A brush roller in a floor robot ends in a 3 mm pin; this cap holds the pin's bearing and comes out with the roller for cleaning. Datum: the cap's face toward the roller, z away from the roller, mm.

- Bearing 683: outside 7, width 3, at z 1 to 4; its inner ring must turn freely.
- The pin reaches z 4.5.
- A felt ring, 20 across, turns with the roller at 1,100 rpm and rubs on the cap's face.
- Seat: round hole of 12.2, split into an upper and a lower half. The outermost wall that carries the cap lies at z 9.5 to 11.5; a rib at z 2.7 keeps it from moving outward.
- Radial load about 3 N.
- Hair and damp dust all round.
- Quantity: 30,000 a year.

Felt rubs on this part all the time, so it is made of acetal, which slides well dry and does not mind damp. It is a plain moulding, drawn along its axis.

The flange is 20 mm across, the size of the felt, and 2.5 thick. Felt and flange together close the way to the bearing for hair. The flange's back meets the rib after 0.2 mm, which keeps the cap in place.

The barrel is 11.8 mm at its tip and just over 12 at the flange, from the mould's draft. It runs to z 11.5, so the outermost wall carries it over its full thickness.

A plain round barrel could turn in its seat: it would lie loose in a round hole, with only friction under some 3 N to hold it, and the felt drags on a larger radius. It would then grind the seat away in the dust. So the barrel has a flat along its underside, 5 mm from the axis at the flange and 4.9 mm at the tip, which leaves 1.5 mm of wall beside the bearing. The designer of the seat's lower half is asked for a matching flat, 5.1 mm from the axis; in a seat that is round all the way, the cap can still turn. With both flats, the lower half closes only when the cap's flat points down.

The bearing presses into a 6.95 mm bore, behind a wide chamfer that starts it square. It lands on a shoulder at z 4. The hole goes on at 6 mm, so the shoulder touches the outer ring only and the pin's end stays free. The far end is closed with 2 mm, against dust.

CAD program (build123d, mm):

```python
"""Roller bearing cap."""

import math
from functools import cache
from build123d import *

DRAFT = 1
FINE = 0.75
PRESS = 0.05
BEARING_683 = (3, 4.3, 7, 3)


def cone(d, at, z0, z1, draft=0):
    """Diameter d at z0, narrowing toward z1."""
    base, h = Plane((*at, z0), (1, 0, 0), (0, 0, z1 - z0)), abs(z1 - z0)
    return Solid.make_cone(d / 2, d / 2 - lean(h, draft), h, base) if draft else Solid.make_cylinder(d / 2, h, base)


def lean(height, draft=DRAFT):
    return abs(height) * math.tan(math.radians(draft))


def bosses(spots, d, z0, z1, draft=FINE, on=Plane.XY):
    """Round bosses that rise from z0 and are d across at z1."""
    add([on.location * cone(d, at, z1, z0, -draft) for at in spots])


def holes(spots, d, z0, z1, draft=0, on=Plane.XY):
    add([on.location * cone(d, at, z0, z1, draft) for at in spots], mode=Mode.SUBTRACT)


def seats(spots, d, z0, z1, lead=0.4):
    """Bores that fit, with a lead-in chamfer at their mouth, z0."""
    holes(spots, d, z0, z1)
    holes(spots, d + 2 * lead, z0, z0 + math.copysign(lead, z1 - z0), 45)


CAP_D = 12
CAP_FLAT = 5  # from the axis to the barrel's flat, at the flange


@cache
def make_roller_bearing_cap():
    with BuildPart() as cap:
        bosses([(0, 0)], 20, 0, 2.5, 0)
        bosses([(0, 0)], CAP_D - 0.2, 2.5, 11.5)
        # A flat keeps the cap from turning; +y points down in the robot
        flat = [(-7, CAP_FLAT, 2.5), (-7, 7, 2.5), (-7, 7, 11.5), (-7, CAP_FLAT - lean(9, FINE), 11.5)]
        add(Solid.extrude(Face(Wire.make_polygon(flat)), (14, 0, 0)), mode=Mode.SUBTRACT)
        seats([(0, 0)], BEARING_683[2] - PRESS, 0, 1 + BEARING_683[3], 0.8)
        holes([(0, 0)], 6, 1 + BEARING_683[3], 9.5, FINE)
    return cap.part


result = make_roller_bearing_cap()
```
